Twelve M5 cap screws on a 72 mm circle clamp a cast aluminium forearm to its drive, and their 8.5 mm heads would sink into the casting. A part is needed between heads and casting, 400 a year. The casting offers a milled seat 86 mm across, round a 56 mm bore through which cables pass. Two 4 mm dowels on the same 72 mm circle, each midway between two screws and opposite each other, stand 3 mm out of the seat. Each screw pulls with about 7 kN. The place is dry and closed, and the part is put in by hand where there is little room to see.

Under a bare head, 7 kN presses on 33 mm² of aluminium, which is 210 MPa, and the casting would creep until the screws came loose. One common ring spreads the load and is easier to place than twelve washers.

It is 82 mm outside and 56.5 mm inside. Less its holes, about 2,460 mm² touch the seat, so the mean pressure falls to 12 x 7,000 / 2,460 = 34 MPa. The ring is 3 mm thick, so the dowels end flush with it.

The dowel holes are 4.2 mm, wide enough to drop on by feel, and they line up the twelve 5.5 mm screw holes. C45 is harder than plain sheet steel under the heads. Laser cutting makes the whole outline and every hole at once, and tumbling takes off the burr that would otherwise hold the ring off its seat.

The part in CadQuery (millimetres):

```python
"""Pressure ring."""

import math
import cadquery as cq

CLEAR = {3: 3.4, 4: 4.5, 5: 5.5, 6: 6.6, 8: 9, 10: 11, 12: 13, 16: 18}


def polar(r, angle, x=0, y=0):
    return x + r * math.cos(math.radians(angle)), y + r * math.sin(math.radians(angle))


def ring(d, count, start=0):
    return tuple(polar(d / 2, start + 360 * k / count) for k in range(count))


ROLL_UNIT_OPCD = 72  # output bolt circle
ROLL_UNIT_ON = 12  # output threads
ROLL_UNIT_OM = 5  # output thread
PRESSURE_RING = (56.5, 82, 3)
ROLL_DOWELS = ring(ROLL_UNIT_OPCD, 2, 180 / ROLL_UNIT_ON)
ROLL_DOWEL = (4, 24)


def make_pressure_ring():
    hole, outside, thick = PRESSURE_RING
    return (
        cq.Workplane("XY")
        .circle(outside / 2)
        .circle(hole / 2)
        .extrude(thick)
        .pushPoints(ring(ROLL_UNIT_OPCD, ROLL_UNIT_ON))
        .circle(CLEAR[ROLL_UNIT_OM] / 2)
        .cutThruAll()
        .pushPoints(ROLL_DOWELS)
        .circle((ROLL_DOWEL[0] + 0.2) / 2)
        .cutThruAll()
    )


result = make_pressure_ring()
```
